At the foot of an unmanned aircraft's left tail fin, this part joins the fin to the horizontal 25 mm tube that carries the tail. Lengths run from the tube's rear end; its last 108 mm are to be held. The fin leans inward at 54 degrees to the horizontal and ends 30 mm from the tube's axis. There its section runs from 65 ahead to 153 behind and is 24 thick, with skins of 1.05 that need a seat inside them. The fin's 10 mm spar meets that end 34 ahead, swept 24 degrees, and stands out by 7. It brings up to 8 N m of bending. One servo lead of 2.5 mm passes from the tube into the fin, 62 behind. It sits far aft, so each gram counts, and rain must drain. We need 120 a year.

A streamlined body, an inclined fin stub and two sockets at odd angles suit one piece of PA12, printed from powder and painted.

The tube's socket is 25.1 mm in a round fairing of 33, with nearly 4 mm of wall behind its tapered front. Behind it a 20 mm tunnel leads the cable towards the fin. A stub reaches 12 mm into the fin's skins as their seat.

The first 40 mm behind the leading edge stay solid, because the spar sits there. About 20 mm of spar is held, so 8 N m presses with 6 × 8,000 / (10 × 20²) = 12 MPa, if the skins carry nothing. PA12 bears about 48.

Behind that, the part is hollow to within 30 mm of the trailing edge to save mass, with walls of 1.2 mm and two webs that tie the sides together. The hollows open into the fin, so powder comes out and the lead goes in. A 4 mm hole drains the rear two. The front one ends above the tube's socket and would hold about 10 g of rain, so it has a 4 mm hole of its own, through the fin's lower, inboard wall right at the hollow's floor, 15 mm ahead of the tube's end.

The part in build123d (millimetres):

```python
"""Left fin root. Its cells are open into the fin, for the powder and the lead; the first ends above the tube's socket.

Drawn in the fin's plane: x points forward, y down the fin, z out of its outer side. The tube's rear end is at x = -1036, y = 316.4, z = 0.
"""

import functools
import math
from build123d import *

BOOM_Z = 332
BOND = 0.12
OVERRUN = 0.1  # a shell's surface runs this far past its seam
FIN_WALL = 1.05
SLACK = 0.03  # more bond where a drawn wall varies most
UNDER_FULL = 0.8  # the fullness of the leading edge on the wing's underside
STAB_Z, FIN_ANGLE, TAIL_Z, CORNER = 595, 54, 7, 30
FIN_SPAN = (STAB_Z - BOOM_Z - TAIL_Z) / math.sin(math.radians(FIN_ANGLE))
FIN_END = FIN_SPAN - 30
FIN = [(CORNER, -1094, -1144, -1251, 10.5, 10.5), (FIN_END, -971, -1041, -1189, 12, 12)]
DRAIN_D = 4
SPIGOT = 12  # how far a printed end reaches into the skins
PRINT_WALL, CELL_TAIL = 1.2, 30  # the tail's printed ends are hollow from behind their spars to this far before the trailing edge
FIN_ROOT_SOLID = 40
FIN_ROOT_WEBS = (-1040, -1110)
FIN_ROOT_DRAIN = -1060
FIN_ROOT_FRONT_DRAIN = -1021
TAIL_D = 25
FAIRING_NOSE, FAIRING_END, FAIRING_D, TAIL_TUBE_END = -928, -1184, 33, -1036
TAIL_SPAR_D = 10
FIN_SPAR = (-1116, -1002)
FIN_LEAD_X = -1098
ADD = Mode.ADD
CUT = Mode.SUBTRACT
UP = (Align.CENTER, Align.CENTER, Align.MIN)


def between(rows, y):
    """The row at y on the straight line through two rows."""
    a, b = rows
    return [p + (q - p) * (y - a[0]) / (b[0] - a[0]) for p, q in zip(a, b)]


def cubic(points, t):
    weights = ((1 - t) ** 3, 3 * t * (1 - t) ** 2, 3 * t * t * (1 - t), t ** 3)
    return [sum(w * v for w, v in zip(weights, column)) for column in zip(*points)]


def solve(function, low, high):
    """Where the function passes zero."""
    f_low, f_high = function(low), function(high)
    if f_low * f_high > 0:
        return low if abs(f_low) < abs(f_high) else high
    while abs(f_high) > 1e-5:
        guess = high - f_high * (high - low) / (f_high - f_low)
        value = function(guess)
        low, f_low = (high, f_high) if value * f_high < 0 else (low, f_low / 2)
        high, f_high = guess, value
    return high


def aerofoil(nose, crest, tail, height, v, full=0.5, pod=0, edge=-OVERRUN):
    """x and height on one side of a wing section; pod rounds its tail off."""
    if v < 0.45:
        return cubic([(nose, min(edge, 0)), (nose, full * height), (crest + 0.55 * (nose - crest), height), (crest, height)], v / 0.45)
    run = crest - tail
    return cubic([(crest, height), (crest - (0.36 + 0.2 * pod) * run, height), (tail + 0.33 * (1 - pod) * run, (0.55 + 0.05 * pod) * height), (tail, edge)], (v - 0.45) / 0.55)


def panel(rows, side):
    def surface(y, v):
        _, nose, crest, tail, above, below = between(rows, y)
        x, z = aerofoil(nose, crest, tail, above if side > 0 else below, v, UNDER_FULL if side < 0 and below < above else 0.5)
        return Vector(x, y, side * z)
    return surface


def normal(surface, u, v):
    """The way out of the surface."""
    def across(w):
        return (surface(u + 1e-3, w) - surface(u - 1e-3, w)).cross(surface(u, min(w + 1e-4, 1)) - surface(u, max(w - 1e-4, 0)))
    return across(v).normalized() * math.copysign(1, across(0.5).Z * surface(u, 0.5).Z)


def inside(surface, u, v, inset):
    return surface(u, v) - normal(surface, u, v) * inset if inset else surface(u, v)


def spline(points):
    return Edge.make_spline(points, parameters=list(range(len(points))))


def closed(*edges):
    """A wire of the edges, with straight lines across the gaps between them."""
    gaps = [(a @ 1, b @ 0) for a, b in zip(edges, (*edges[1:], edges[0]))]
    return Wire([*edges, *(Edge.make_line(p, q) for p, q in gaps if (p - q).length > 1e-5)])


def foil(nose, tail, above, below, crest=None):
    """A closed wing section in the XZ plane, with a blunt trailing edge."""
    crest = crest or nose + 0.32 * (tail - nose)
    sides = [[(x, 0, side * z) for x, z in (aerofoil(nose, crest, tail, h, k / 20, UNDER_FULL if h < above else 0.5, edge=0.45) for k in range(21))] for side, h in ((1, above), (-1, below))]
    return closed(spline(sides[0]), spline(sides[1][::-1]))


def rib_outline(upper, lower, u, walls, end, relief=0):
    """What fits between two skins at a station, back to x = end, its nose set back by the relief; drawn in the XY plane."""
    sides = []
    for surface, wall in zip((upper, lower), walls):
        last = solve(lambda v: inside(surface, u, v, wall + BOND).X - end, 0.45, 1)
        sides.append([(p.X - relief * (1 - k / 24) ** 2, p.Z) for k in range(25) for p in [inside(surface, u, last * k / 24, wall + BOND)]])
    sides[0][0] = sides[1][0] = (min(sides[0][0][0], sides[1][0][0]), 0)
    return Face(closed(spline(sides[0]), spline(sides[1][::-1])))


def along(start, way):
    return Location(Plane(start, z_dir=way))


def barrel(d, z0, z1, mode=ADD, at=(Location(),)):
    """A round boss or hole from z0 to z1 at each place."""
    with Locations(*[(place if isinstance(place, Location) else Pos(*place)) * Pos(0, 0, z0) for place in at]):
        Cylinder(d / 2, z1 - z0, align=UP, mode=mode)


TO_X = Rot(0, 90, 0)


def spigot(rows, wall, y0, y1, at=Location()):
    """The stub of a printed end that the skins are bonded on."""
    sections = [at * Pos(0, y, 0) * Rot(90, 0, 0) * rib_outline(panel(rows, 1), panel(rows, -1), y, (wall + SLACK,) * 2, between(rows, y)[3] + 24, 0.4) for y in (y0, y1)]
    return Solid.make_loft([section.outer_wire() for section in sections], ruled=True)


def panel_foil(row):
    _, nose, crest, tail, above, below = row
    return foil(nose, tail, above, below, crest)


FIN_SPAR_WAY = Vector(FIN_SPAR[1] - FIN_SPAR[0], FIN_END - CORNER).normalized()
FIN_SPAR_PLACE = along(Vector(FIN_SPAR[0], CORNER) - FIN_SPAR_WAY * 4, FIN_SPAR_WAY)
FIN_SPAR_L = 292


def cells(sections, solid, webs):
    """The hollows of a printed end, from its solid nose aft, parted by webs. sections: each one's place, row and wall."""
    def outline(row, wall, k):
        _, nose, crest, tail, above, _ = row
        x0, x1 = [nose - solid, *(x - PRINT_WALL for x in webs)][k], [*webs, tail + CELL_TAIL][k]
        side = functools.partial(aerofoil, nose, crest, tail, above)
        top = [side(solve(lambda v: side(v)[0] - x0 - (x1 - x0) * i / 4, 0, 1)) for i in range(5)]
        return closed(*(spline([(x, 0, s * (z - wall)) for x, z in top[::s]]) for s in (1, -1)))
    return [Solid.make_loft([place * outline(row, wall, k) for place, row, wall in sections], ruled=True) for k in range(len(webs) + 1)]


def fairing(nose, inset):
    """The body round the tail tube from x = nose aft, or with an inset the room in its rear."""
    radius, tip = FAIRING_D / 2 - inset, (FAIRING_END + inset, 5 - inset)
    front = (nose, radius if inset else TAIL_D / 2 + 1.5)
    with BuildPart() as part:
        with BuildSketch(Plane.XY.shift_origin((0, FIN_SPAN, 0))):
            with BuildLine():
                shoulder = front if inset else ThreePointArc(front, (nose - 20, radius - 0.7), (nose - 40, radius)) @ 1
                Line(shoulder, (FAIRING_END + 90, radius))
                TangentArc((FAIRING_END + 90, radius), tip, tangent=(-1, 0))
                Polyline(tip, (tip[0], 0), (nose, 0), front)
            make_face()
        revolve(axis=Axis((0, FIN_SPAN, 0), (1, 0, 0)))
    return part.part


def across(x):
    """A plate across the aircraft: its x points left, its y up."""
    return Location(Plane.YZ.offset(x))


axis = Pos(0, FIN_SPAN, 0) * TO_X
stepped = FIN_WALL + SLACK + BOND + PRINT_WALL
way = [(FIN_END - SPIGOT - 1, stepped), (FIN_END + PRINT_WALL, stepped), (FIN_END + 3 * PRINT_WALL, PRINT_WALL)]
short, deep = (cells([(Pos(0, y, 0), between(FIN, y), wall) for y, wall in (*way, (floor, PRINT_WALL))], FIN_ROOT_SOLID, FIN_ROOT_WEBS) for floor in (FIN_SPAN - FAIRING_D / 2, FIN_SPAN - 2))
with BuildPart() as part:
    add(fairing(FAIRING_NOSE, 0))
    add(Solid.make_loft([Pos(0, y, 0) * panel_foil(between(FIN, y)) for y in (FIN_END, FIN_SPAN - 2)], ruled=True))
    add(spigot(FIN, FIN_WALL, FIN_END - SPIGOT, FIN_END + 1))
    add([short[0], *deep[1:], fairing(FIN_ROOT_WEBS[0] - 2 * PRINT_WALL, PRINT_WALL)], mode=CUT)
    barrel(TAIL_D + 0.1, TAIL_TUBE_END, FAIRING_NOSE, CUT, [axis])
    barrel(20, FIN_LEAD_X, TAIL_TUBE_END, CUT, [axis])
    barrel(DRAIN_D, -FAIRING_D, 0, CUT, [Pos(FIN_ROOT_DRAIN, FIN_SPAN, 0) * Rot(FIN_ANGLE, 0, 0)])
    barrel(DRAIN_D, -FAIRING_D / 2, -8, CUT, [(FIN_ROOT_FRONT_DRAIN, FIN_SPAN - FAIRING_D / 2 - 1)])  # its edge lies 1 below the front cell's floor, so that no rain stays
    barrel(TAIL_SPAR_D + 0.1, FIN_SPAR_L - 40, FIN_SPAR_L + 0.5, CUT, [FIN_SPAR_PLACE])

result = part.part
```
